Three gripper jaws slide on a flat deck and need guiding, holding down and shielding from chips. Datum: deck, z = 0, and the axis; jaws at 0°, 120°, 240°; R is radius in mm.
- Jaws: foot 35.92 wide, 12 high; back 26 wide, 29 high; both R7 to R71.5 closed. Pad 22 wide, R21 to R56, top z = 34.5. They move out 12.95.
- Grip: 1,833 N outward per jaw at z = 74.5.
- A wedge on the axis rises to z = 28.5.
- At 60°, 180°, 300°: 12 mm ejector posts at R43 in 16 × 8 bushes, undersides at z = 23.5, pushed up with 49 N; 15 mm collars travel below. M8 wrist bolts at R63, 13 mm heads on the deck, must lift out.
- Deck: M8 threads at R74, ±25° from each jaw; 6 mm dowels, 8 proud, R58, 35° and 205°.
- Two 6.5 mm switch ways, R61, 60°, 21 apart.
- Within 200 mm diameter; 300 yearly.

Each jaw's load tips it with 1,833 × 74.5 = 137 N·m, so the cover must hold the feet down as well as guide them. It is a turned disc of 6061-T6, milled from both sides and hard anodised, because steel slides in it.

From below, three stepped channels meet on the axis. The lower step is 36 mm wide and 12.08 mm high, which leaves 0.08 mm of play each way. The upper one is looser and reaches z = 29.3, clear of the wedge. A 4.2 mm roof remains, with a window 22.6 mm wide for each pad. The jaw's wider back keeps that window shut over the whole travel. The top, at 33.5 mm, lies 1 mm under the pads, so fingers pass over it.

Vee notches between the jaws let the wrist bolts out, with 1.5 mm beside each head. Above each bush a 2 mm lip stops the spring from pushing it out. A 0.8 mm chamfer leads the feet in at assembly.

The model, in build123d:

```python
"""Cover. Shields and guides the jaws; z = 0 lies on the deck."""

from math import cos, radians, sin, tan
from build123d import *

JAW_ANGLES, NOTCH_ANGLES = (0, 120, 240), (60, 180, 300)
SWITCH_SIDE = 60
COVER_H = 33.5
LOBE_D, LOBE_FLAT = 180, 70.5
LEAD_IN = 0.5
CLEARANCE = {"M5": 5.5, "M6": 6.6, "M8": 9, "M10": 10.5}
SLOT_R = 61
SLOT_OFFSET = 10.5
SLOT_D = 6.5
PAD_W = 22
PAD_CORNER = 3
JAW_CORNER = 5.5
BACK_H = 29
FOOT_H = 12
GUIDE_W, GUIDE_PLAY, GUIDE_LEAD = 36, 0.08, 0.8
NOTCH_HALF, NOTCH_SLOPE, NOTCH_FILLET = 29, 30, 6.5
RIM_CHAMFER_H, RIM_CHAMFER_ANGLE = 3, 30
WINDOW_FROM, WINDOW_TO, WINDOW_W = 20.5, 70, PAD_W + 0.6
COVER_SCREW_R = 74
COVER_SCREW_SPREAD = 25
COVER_CBORE_D = 15
COVER_CBORE_DEPTH = 8.5
COVER_SCREW_ANGLES = tuple(a + s * COVER_SCREW_SPREAD for a in JAW_ANGLES for s in (-1, 1))
GUIDE_END, GUIDE_H, CHANNEL_W, CHANNEL_H = 85.3, FOOT_H + GUIDE_PLAY, 27.2, BACK_H + 0.3
DOWEL_L = 16
DOWEL_R = 58
DOWEL_ANGLES = (35, 205)
DOWEL_SLIP_D = 6.03
POST_R = 43
POST_HOLE_D = 12.8
COLLAR_ROOM_D = 18
BUSH_D = 16
BUSH_L = 8
BUSH_LIP = 2
BUSH_LEAD = 0.6
BUSH_Z = COVER_H - BUSH_LIP - BUSH_L
DOWN = (Align.CENTER, Align.CENTER, Align.MAX)


def polar(r, angle, across=0):
    a = radians(angle)
    return r * cos(a) - across * sin(a), r * sin(a) + across * cos(a)


def circle_of(r, angles):
    return [polar(r, a) for a in angles]


def from_top(points, z):
    return Locations(*[(x, y, z) for x, y in points])


def from_below(points, z=0):
    return Locations(*[Location((x, y, z), (180, 0, 0)) for x, y in points])


def hole(d, depth):
    Cylinder(d / 2, depth, align=DOWN, mode=Mode.SUBTRACT)


def lead_in(d, size=LEAD_IN):
    Cone(d / 2 - size, d / 2 + size, 2 * size, align=DOWN, mode=Mode.SUBTRACT)


def turned(points, roots=(), radius=0):
    """Half a section, (radius, z), to revolve about Z; the corners at roots are rounded."""
    with BuildSketch(Plane.XZ) as section:
        Polygon(*points, align=None)
        for root in roots:
            fillet(section.vertices().sort_by_distance(root)[0], radius)
    return section.sketch


def trefoil(d, flat, first):
    """A circle with three flats, the first of them facing that angle."""
    with BuildSketch() as outline:
        Circle(d / 2)
        RegularPolygon(flat, 3, major_radius=False, rotation=first + 180, mode=Mode.INTERSECT)
    return outline.sketch


SLOT_CENTRES = [polar(SLOT_R, SWITCH_SIDE, s * SLOT_OFFSET) for s in (-1, 1)]
NOTCH_ROOT = LOBE_FLAT - NOTCH_HALF * tan(radians(NOTCH_SLOPE))


def cover_outline():
    with BuildSketch() as outline:
        add(trefoil(LOBE_D, LOBE_FLAT, NOTCH_ANGLES[0]))
        with PolarLocations(0, 3, NOTCH_ANGLES[0]):
            mouth = 2 * LOBE_FLAT - NOTCH_ROOT
            Polygon((NOTCH_ROOT, 0), (mouth, -2 * NOTCH_HALF), (mouth, 2 * NOTCH_HALF), align=None, mode=Mode.SUBTRACT)
        fillet(outline.vertices().sort_by_distance((0, 0, 0))[:3], NOTCH_FILLET)
    return outline.sketch


def guide_outline(width):
    """Three channels that meet on the axis."""
    with BuildSketch() as outline:
        with PolarLocations(GUIDE_END / 2, 3):
            Rectangle(GUIDE_END, width)
        fillet(outline.vertices().sort_by_distance((0, 0, 0))[-6:], JAW_CORNER)
    return outline.sketch


def window_outline():
    with BuildSketch() as outline:
        with Locations(((WINDOW_FROM + WINDOW_TO) / 2, 0)):
            RectangleRounded(WINDOW_TO - WINDOW_FROM, WINDOW_W, PAD_CORNER)
    return outline.sketch


with BuildPart() as cover:
    extrude(cover_outline(), COVER_H)
    lobe, cut = LOBE_D / 2, RIM_CHAMFER_H * tan(radians(RIM_CHAMFER_ANGLE))
    revolve(turned([(lobe + cut, COVER_H - 2 * RIM_CHAMFER_H), (lobe + cut, COVER_H), (lobe - cut, COVER_H)]), Axis.Z, mode=Mode.SUBTRACT)
    # Stepped guides for the jaws
    extrude(guide_outline(GUIDE_W), GUIDE_H, mode=Mode.SUBTRACT)
    chamfer(cover.faces().sort_by(Axis.Z)[0].inner_wires()[0].edges(), GUIDE_LEAD)
    extrude(guide_outline(CHANNEL_W), CHANNEL_H, mode=Mode.SUBTRACT)
    for angle in JAW_ANGLES:
        extrude(Rot(0, 0, angle) * window_outline(), COVER_H, mode=Mode.SUBTRACT)
    with from_top(circle_of(COVER_SCREW_R, COVER_SCREW_ANGLES), COVER_H):
        hole(COVER_CBORE_D, COVER_CBORE_DEPTH)
        hole(CLEARANCE["M8"], COVER_H)
    with from_top(SLOT_CENTRES, COVER_H):
        hole(SLOT_D, COVER_H)
    # Seats of the post bushes and dowel holes
    with from_below(circle_of(POST_R, NOTCH_ANGLES)):
        hole(POST_HOLE_D, COVER_H)
        hole(BUSH_D, BUSH_Z + BUSH_L)
        hole(COLLAR_ROOM_D, BUSH_Z - BUSH_LEAD)
        lead_in(COLLAR_ROOM_D)
    with from_below(circle_of(POST_R, NOTCH_ANGLES), BUSH_Z - BUSH_LEAD):
        Cone(BUSH_D / 2, COLLAR_ROOM_D / 2, BUSH_LEAD, align=DOWN, mode=Mode.SUBTRACT)
    with from_below(circle_of(DOWEL_R, DOWEL_ANGLES)):
        hole(DOWEL_SLIP_D, DOWEL_L / 2 + 1)
        lead_in(DOWEL_SLIP_D)

result = cover.part
```
